If an overflow vessel fills up, its float must shut the pump's suction port before liquid gets there. This part is the soft face on top of the float's stem.

- Datum: the stem's top, on its axis. The stem is a tube, 8 mm outside and 4.4 mm bore.
- A fixed guide rod, 4 mm across, runs through stem and part. It must not rub.
- The port is a 4 mm hole in a flat ceiling, its centre 6.5 mm from the axis. The float may turn, so any side of the part can meet it.
- The float lifts with only about 1 N; the port may be at 0.85 bar of vacuum.
- It stays on without glue, and pulls off for washing.
- Wine, oil and spirits, food contact.
- 300 a year.

With 1 N to close it, the face has to be soft and flat. Food-grade silicone, pressed in a mould that parts at the top face, gives that.

Because the float can turn, the face is a full disc. It is 20 mm across and 3 mm thick, with a 4.6 mm hole that clears the rod by 0.3 mm all round. The port covers radii of 4.5 to 8.5 mm, so 2.2 mm of rubber seals inside it and 1.5 mm outside. Once shut, the vacuum helps: 0.085 N/mm² on 12.6 mm² adds 1.1 N.

Below the disc a hub, 12 mm across and 6 mm long, grips the stem. Its 7.4 mm socket stretches 8% over the 8 mm tube, which holds without glue and still pulls off. Disc and hub taper slightly, to leave the mould.

The model, in FreeCAD:

```python
"""Float cap. The soft disc that shuts the pump's port."""

import FreeCAD as App
import Part
from FreeCAD import Vector

FLOAT_STEM_D = 8
FLOAT_CAP_D, FLOAT_CAP_T, FLOAT_CAP_HUB_D, FLOAT_CAP_SOCKET = 20, 3, 12, 6
GUIDE_D = 4


def half_section(*corners):
    """Half of a round piece's section: corners (diameter, z)."""
    points = [Vector(d / 2, 0, z) for d, z in corners]
    return Part.Face(Part.makePolygon(points + [points[0]]))


FLOAT_CAP_INSIDE = [(FLOAT_STEM_D - 0.6, -FLOAT_CAP_SOCKET), (FLOAT_STEM_D - 0.6, 0), (GUIDE_D + 0.6, 0), (GUIDE_D + 0.6, FLOAT_CAP_T)]

cap = half_section(
    (FLOAT_CAP_D, FLOAT_CAP_T),
    (FLOAT_CAP_D - 0.2, 0),
    (FLOAT_CAP_HUB_D, 0),
    (FLOAT_CAP_HUB_D - 0.4, -FLOAT_CAP_SOCKET),
    *FLOAT_CAP_INSIDE,
).revolve(Vector(0, 0, 0), Vector(0, 0, 1), 360)

result = cap
Part.show(result)
```
